Design the sleeve that holds the stator of a 400 V servo motor, takes its 7.6 Nm reaction and leads its heat (about 66 W with the winding cold, 86 W when it is 80 K warmer) outward; 6,000 are needed a year. From its front end, the steel stack, 66.1 mm across, lies at 18 to 78 mm, clocked by a 3 mm dowel at 59 mm in the top, and shields with 73 mm square faces, corners chamfered 7.5, and 6 mm spigots with O-rings close the ends at 0 and 129 mm, drawn together by four M4 screws at ±27 mm that pass right through. A terminal box stands on top with four M4 screws in a 66 x 42 pattern centred at 85.5 mm, and its two lead grommets, with beads 10.4 mm across, sit at 97.5 mm (12 off the middle) and 115.5 mm; the stack must stay gripped when everything is 80 K warmer.

The section is the same from end to end, so I extrude it in 6063-T6 and saw it to length. The 5 mm holes for the long screws come with the profile, and there is no draft to bore away as in a casting.

The profile's 64 mm bore is opened to 66 for the front spigot and the stack, then to 65 from 78 mm on. The step stops the stack. It also lets one holding cut all three seats, which keeps both bearings in line with the stator.

Against a 66.1 mm stack the fit is 0.1 mm tight, or 0.08 mm with the bore at the top of H6. Aluminium outgrows steel by 66 x 11.5e-6 x 80 = 0.06 mm, so at the least 0.02 mm of grip remains. The wall is 3.5 mm at the flats.

Lead-ins 1.5 mm long at both ends guide the O-rings. The lead openings are 12 mm, to clear the grommets' beads. The box's threads are blind and lie where the wall thickens toward the corners.

CAD program (OpenSCAD, mm):

```openscad
/*
Stator housing, built along Z from its front end, with +Y up.

Stations (_X, and the first number of each _WAY) count from the motor's flange face, which lies HOUSING_X ahead of that end.
*/

$fn = 96;
eps = 0.01;

BODY = 73;
BODY_CORNER = 7.5;
BODY_EDGE_R = 2;
HOUSING_X = 19;
HOUSING_L = 129;
LEAD_IN = 0.5;  // how far the bore widens at each mouth, on the radius
M4 = 4;
M4_PITCH = 0.7;
M4_TAP_DRILL = 3.3;
DRILL_POINT = 140;
O_RING_LEAD_IN = 1.5;
TIE_AT = 27;
TIE_HOLE = 5;
STATOR_SEAT_D = 66;  // both seats H6
REAR_SEAT_D = 65;
POWER_WAY = [116.5, 12];  // station and offset of the two openings for the leads
SIGNAL_WAY = [134.5, 0];
LEAD_WAY_D = 12;
STATOR_PIN_X = 78;
STATOR_PIN_HOLE = 2.98;
STACK_X = 37;
LAMINATIONS = 120;
LAMINATION_T = 0.5;
STACK_L = LAMINATIONS * LAMINATION_T;
SHORT_TAP = 7.4;
BOX_X = 104.5;
BOX_SCREWS = [66, 42];

seat = STATOR_SEAT_D / 2;
shoulder = STACK_X + STACK_L - HOUSING_X;
rear = REAR_SEAT_D / 2;

// The chamfered square of the body, with its corners rounded.
module body_outline() {
    flat = BODY / 2;
    end = flat - BODY_CORNER;
    offset(r = BODY_EDGE_R) offset(delta = -BODY_EDGE_R)
        polygon([[flat, end], [end, flat], [-end, flat], [-flat, end],
                 [-flat, -end], [-end, -flat], [end, -flat], [flat, -end]]);
}

// A blind M4 hole that goes down from z = 0, with its tap drill and the drill's point.
module tapped_hole(tap_depth) {
    core = M4_TAP_DRILL / 2;
    depth = tap_depth + 1.6 * M4_PITCH;
    rotate_extrude()
        polygon([[0, eps], [M4 / 2, eps], [M4 / 2, -tap_depth], [core, -tap_depth], [core, -depth],
                 [0, -depth - core / tan(DRILL_POINT / 2)]]);
}

// A plain hole through the wall, down from z = 0.
module wall_hole(d) {
    translate([0, 0, -BODY / 4]) cylinder(d = d, h = BODY / 4 + eps);
}

// Places children on the top face, with their z pointing out of it.
module on_top(station, offset_x = 0) {
    translate([offset_x, BODY / 2, station - HOUSING_X]) rotate([-90, 0, 0]) children();
}

// one stepped bore for the stator and both spigots, with lead-ins for the O-rings
module bore() {
    rotate_extrude($fn = 240)
        polygon([[0, -eps], [seat + LEAD_IN, -eps], [seat + LEAD_IN, 0], [seat, O_RING_LEAD_IN],
                 [seat, shoulder], [rear, shoulder], [rear, HOUSING_L - O_RING_LEAD_IN],
                 [rear + LEAD_IN, HOUSING_L], [rear + LEAD_IN, HOUSING_L + eps], [0, HOUSING_L + eps]]);
}

difference() {
    linear_extrude(HOUSING_L)
        difference() {
            body_outline();
            for (x = [-TIE_AT, TIE_AT], y = [-TIE_AT, TIE_AT])
                translate([x, y]) circle(d = TIE_HOLE);
        }
    bore();
    for (way = [POWER_WAY, SIGNAL_WAY])
        on_top(way[0], way[1]) wall_hole(LEAD_WAY_D);
    on_top(STATOR_PIN_X) wall_hole(STATOR_PIN_HOLE);
    for (i = [-0.5, 0.5], j = [-0.5, 0.5])
        on_top(BOX_X + i * BOX_SCREWS[0], j * BOX_SCREWS[1]) tapped_hole(SHORT_TAP);
}
```
